We need the front one of two cross members that carry a wafer spindle inside a welded steel cabinet; 30 a year. Datum: the spin axis at the height of the spindle plate's underside, x right, y back.

- The side members are steel tubes 50 high with their tops at z 0 and inner faces at x ±273.5.
- The spindle plate rests on the beam at z 0: M6 screws at x −190 and 60, and a 5 mm dowel at x 35, all at y −62.
- Tube clips: M4 at x ±240, y −68, on top.
- A gas block needs an upright face to the front: M4 at x −132 and −72, z −38.
- A belt guard below the plate reaches y −42.

Worst load is 110 N down, of which 70 N alternates at 83 Hz from an off-centre wafer. The plate must sit flat and stay square to the bowl above.

The beam needs a flat top, an upright front face and stiffness. One length of 50 × 50 × 6 steel angle gives all three, so it is sawn to 547 mm and welded between the side members.

The free edge of the top leg lies at y −43, 1 mm clear of the belt guard. The other leg hangs at the front, where it stiffens the beam and takes the gas block. With a second moment of about 131,000 mm⁴, 110 N at midspan bends it 110 × 547³ / (48 × 210,000 × 131,000) = 0.014 mm.

The 6 mm leg gives the M6 screws one diameter of thread, so no nuts are needed underneath. Welding pulls the beam slightly, so the threads and the dowel hole are made afterwards, in the finished cabinet. It also leaves the tops of the two beams out of plane: left alone, each 0.1 mm between them, over the 124 mm between the rows of screws, leans the spindle by 0.2 mm at the wafer, 248 mm up. So before the dowel hole is drilled, the plate is packed at its four screws with slotted steel shims, in steps of 0.1 mm or finer, until it sits without rocking and the spindle stands square to the bowl. The beam is powder coated with the cabinet.

The part in build123d (millimetres):

```python
"""Front beam."""

from build123d import *

SIDES = (-1, 1)
SHEET = 1.5
WIDTH = 650
POST = 50
FRAME_X = WIDTH / 2 - SHEET
INNER_X = FRAME_X - POST
SPAN = 2 * INNER_X
BEAM = 50
BEAM_T = 6
BEAM_OFF = 43
TRUNK_X = 256  # the harness runs along both sides
SPIN_PLATE_X = -65
SPIN_PLATE_SCREWS = (250, 124)  # the plate is shimmed square at these
DOWEL = (5, 16)
DOWEL_OFF = 100
DISTRIBUTOR_X = -102
DISTRIBUTOR_DOWN = 28
DISTRIBUTOR_SCREWS = [(-30, -10), (30, -10)]
CLIP_ARM = 16
BEAM_CLIP_OFF = 25
CUT = Mode.SUBTRACT
UP = (0, 0, 1)
BACK = (0, 1, 0)


def facing(way, x=0, y=0, z=0):
    """A place whose z axis points that way; on a wall, its y axis is up."""
    across = (1, 0, 0) if way[2] else Vector(UP).cross(Vector(way))
    return Location(Plane((x, y, z), across, way))


def corners(along, across, at=(0, 0)):
    """Four places on a rectangle, or two if one side is 0."""
    return sorted({(at[0] + a * along / 2, at[1] + b * across / 2) for a in SIDES for b in SIDES})


def rod(d, z0, z1, mode=Mode.ADD):
    with Locations((0, 0, (z0 + z1) / 2)):
        Cylinder(d / 2, abs(z1 - z0), mode=mode)


def holes(places, d, z0, z1):
    with Locations(*places):
        rod(d, z0, z1, CUT)


def slab(w, h, z0, z1, r=0, mode=Mode.ADD):
    with BuildSketch(Plane.XY.offset(z0), mode=Mode.PRIVATE) as outline:
        RectangleRounded(w, h, r) if r else Rectangle(w, h)
    add(Solid.extrude(outline.sketch.face(), (0, 0, z1 - z0)), mode=mode)


def spindle_beam(side):
    """Angle along x with its top on z = 0 and its free edge on y = 0."""
    row = side * (SPIN_PLATE_SCREWS[1] / 2 - BEAM_OFF)
    with Locations((0, side * BEAM / 2)):
        slab(SPAN, BEAM, -BEAM_T, 0)
    with Locations((0, side * (BEAM - BEAM_T / 2))):
        slab(SPAN, BEAM_T, -BEAM, 0)
    holes(corners(SPIN_PLATE_SCREWS[0], 0, (SPIN_PLATE_X, row)), 6, -BEAM_T, 0)
    holes([(SPIN_PLATE_X - side * DOWEL_OFF, row)], DOWEL[0], -BEAM_T, 0)
    holes(corners(2 * (TRUNK_X - CLIP_ARM), 0, (0, side * BEAM_CLIP_OFF)), 4, -BEAM_T, 0)


with BuildPart() as beam:
    spindle_beam(-1)
    holes([facing(BACK, DISTRIBUTOR_X + x, -BEAM, z - DISTRIBUTOR_DOWN) for x, z in DISTRIBUTOR_SCREWS], 4, 0, BEAM_T)

result = beam.part
```
